The stator core of a 200 W servo motor is a stack 28 mm long, made of 56 of these sheets: 112,000 a year. Positions are from the motor's axis, with one coil centred at 0°.

Outside is an aluminium frame bored to 55 H7, which reaches 100 °C; the stack must stay tight in it by its fit alone. Inside turns a ten-pole magnet rotor, 32 mm across. The torque is 0.64 N m rated and 1.9 N m peak, with little cogging.

There are twelve coils, each of 88 turns of 0.35 mm wire round its own pole. A flyer must lay them in even layers, which it can't do through a narrow gap. Slots are lined with 0.2 mm paper. Plastic end insulators locate by one 1.3 mm peg per coil, on a 25.6 mm radius. The sheets are joined by welds along the outside.

At 112,000 a year a progressive die pays, and 0.5 mm M400-50A gives 56 sheets in 28 mm.

Twelve teeth, each 4.2 mm wide, carry the coils. The bore is 33 mm, for a 0.5 mm air gap. The slot mouths are only 1.2 mm, which keeps cogging low but shuts out the flyer. So the ring is made to open. Behind eleven slots the yoke is lanced through to a 0.8 mm hole, which leaves a hinge of 0.545 mm at the rim. Behind the twelfth it is cut right through. The stack is opened out for winding, then closed and welded at that seam.

The rim is 55.09 mm, with a tolerance of +0.08 / 0, so die wear can only tighten it. Against an H7 bore at least 0.06 mm of interference remains, and heat takes 0.048 mm. The 0.012 mm left is lost if the ring closes 0.04 mm short round its rim, so the rim is gauged again on the closed and welded stack.

Each tooth has a 1.4 mm hole for its peg and a weld groove 6° to one side of it.

The part in build123d (millimetres):

```python
"""Lamination. A hinged core: the welded stack is opened out, so that a flyer lays each coil in layers, and is then closed and welded at its seam."""

import math
from build123d import *

HOT_SHRINK = 0.09  # on steel in aluminium, which must still grip when the motor is hot
SLOTS = 12
STATOR_D = 55
STATOR_BORE = 33
LAMINATION_T = 0.5
TOOTH_W, SHOE_AT, YOKE_AT, SLOT_MOUTH, SLOT_FILLET = 4.2, 17.4, 24, 1.2, 0.3
HINGE_R, HINGE_HOLE, LANCE_W = 26.6, 0.8, 0.02  # the yoke is lanced behind each slot as far as a hinge at the rim, and right through at the seam
PEG_R = 25.6
PEG_HOLE = 1.4
WELD_GROOVE, WELD_BESIDE = 1.2, 6  # degrees off each tooth, clear of its peg
TOOTH_ANGLES = [360 / SLOTS * k for k in range(SLOTS)]
SLOT_ANGLE = 180 / SLOTS
*HINGE_ANGLES, SEAM_ANGLE = [a + SLOT_ANGLE for a in TOOTH_ANGLES]
WELD_ANGLES = [*(a + WELD_BESIDE for a in TOOTH_ANGLES), SEAM_ANGLE]


def polar(radius, angle, z=0):
    return (radius * math.cos(math.radians(angle)), radius * math.sin(math.radians(angle)), z)


def around(radius, angles, z=0):
    return [polar(radius, a, z) for a in angles]


def beside_slot(x, gap=0):
    """The point at that x which stays so far off the middle of the slot that follows the tooth on +x."""
    half = math.radians(SLOT_ANGLE)
    return x, x * math.tan(half) - gap / math.cos(half)


def across_slot(points):
    """Those points mirrored on to the next tooth, in reverse order."""
    return [polar(math.hypot(x, y), 2 * SLOT_ANGLE - math.degrees(math.atan2(y, x)))[:2] for x, y in points[::-1]]


def tooth_side():
    """The corners of the tooth on +x, from inside the bore round its shoe to the yoke."""
    return [beside_slot(STATOR_BORE / 2 - 1.5, SLOT_MOUTH / 2), beside_slot(SHOE_AT, SLOT_MOUTH / 2), (SHOE_AT, TOOTH_W / 2), (YOKE_AT, TOOTH_W / 2)]


def slot_outline():
    """The corners of the slot that follows the tooth on +x, from the bore round to the bore."""
    return [*tooth_side(), beside_slot(YOKE_AT), *across_slot(tooth_side())]


with BuildSketch() as slot:
    Polygon(*slot_outline(), align=None)
    fillet(slot.vertices(), SLOT_FILLET)
    with Locations(polar(HINGE_R, SLOT_ANGLE)):
        Rectangle(HINGE_R - YOKE_AT, LANCE_W, rotation=SLOT_ANGLE, align=(Align.MAX, Align.CENTER))
with BuildPart() as lamination:
    with BuildSketch():
        Circle((STATOR_D + HOT_SHRINK) / 2)
        Circle(STATOR_BORE / 2, mode=Mode.SUBTRACT)
        with PolarLocations(0, SLOTS):
            add(slot.sketch, mode=Mode.SUBTRACT)
        Rectangle(STATOR_D, LANCE_W, rotation=SEAM_ANGLE, align=(Align.MIN, Align.CENTER), mode=Mode.SUBTRACT)
        for d, radius, angles in ((HINGE_HOLE, HINGE_R, HINGE_ANGLES), (PEG_HOLE, PEG_R, TOOTH_ANGLES), (WELD_GROOVE, STATOR_D / 2, WELD_ANGLES)):
            with Locations(around(radius, angles)):
                Circle(d / 2, mode=Mode.SUBTRACT)
    extrude(amount=LAMINATION_T)

result = lamination.part
```
